A three-jaw chuck has an oiled scroll and bevel pinions in a chamber that is open at the back. Close that chamber against chips and coolant.
- Datum: the chuck's back face, measured forward.
- Chamber: 121 mm in diameter, starting at 5 mm.
- Central pilot: 62 mm outside, 40 mm bore, its flat end at 10 mm. It has three M4 threads on a 51 mm circle.
- Backplate: its spigot fills the recess up to 4.5 mm. Nothing may touch it.
- Bar stock passes through the pilot's bore.
- No cutting or gripping force reaches this part.
- It comes off only for cleaning.
- 600 a year.

With no load to carry, this is a flat disc of mild steel, laser-cut from 5 mm sheet and blackened.

The thickness fills the space from the pilot's end at 10 mm back to 5 mm, and leaves 0.5 mm to the backplate's spigot. The disc is 120.4 mm across, so it drops into the 121 mm chamber with 0.3 mm all round. That is a narrow gap for chips, and the laser-cut edge needs no turning. The 40 mm bore matches the pilot's, so bar stock meets no step.

It is fixed only at the pilot, by three M4 screws. Standing heads would hit the spigot, so the 4.5 mm holes are countersunk to 9.4 mm and the heads lie just below the surface.

The model, in build123d:

```python
"""Chuck cover. z runs forward from its rear face, which lies 5 mm forward of the chuck's back face."""

from math import cos, radians, sin
from build123d import *

def polar(r, angle):
    return r * cos(radians(angle)), r * sin(radians(angle))


def ring_of(count, circle, z, start=0):
    return [(*polar(circle / 2, start + 360 * k / count), z) for k in range(count)]


CHUCK_BORE = 40
CHAMBER_D = 121
COVER_T = 5
COVER_PCD = 51
SINK_D = 9.4
DOWN = (0, 0, -1)


def facing(way, *points):
    return Locations(*[Plane(point, z_dir=way) for point in points])


def turned(*corners, mode=Mode.ADD):
    """Revolves a half section about z. A corner is (diameter, z), or (diameter, z, chamfer)."""
    with BuildSketch(Plane.XZ) as section:
        Polygon(*[(d / 2, z) for d, z, *_ in corners], align=None)
        for d, z, size in (corner for corner in corners if len(corner) == 3):
            chamfer(section.vertices().sort_by_distance((d / 2, z))[0], size)
    return revolve(section.sketch, Axis.Z, mode=mode)


with BuildPart() as cover:
    turned((CHUCK_BORE, 0), (CHAMBER_D - 0.6, 0), (CHAMBER_D - 0.6, COVER_T), (CHUCK_BORE, COVER_T))
    with facing(DOWN, *ring_of(3, COVER_PCD, 0)):
        CounterSinkHole(2.25, SINK_D / 2, counter_sink_angle=90)

result = cover.part
```
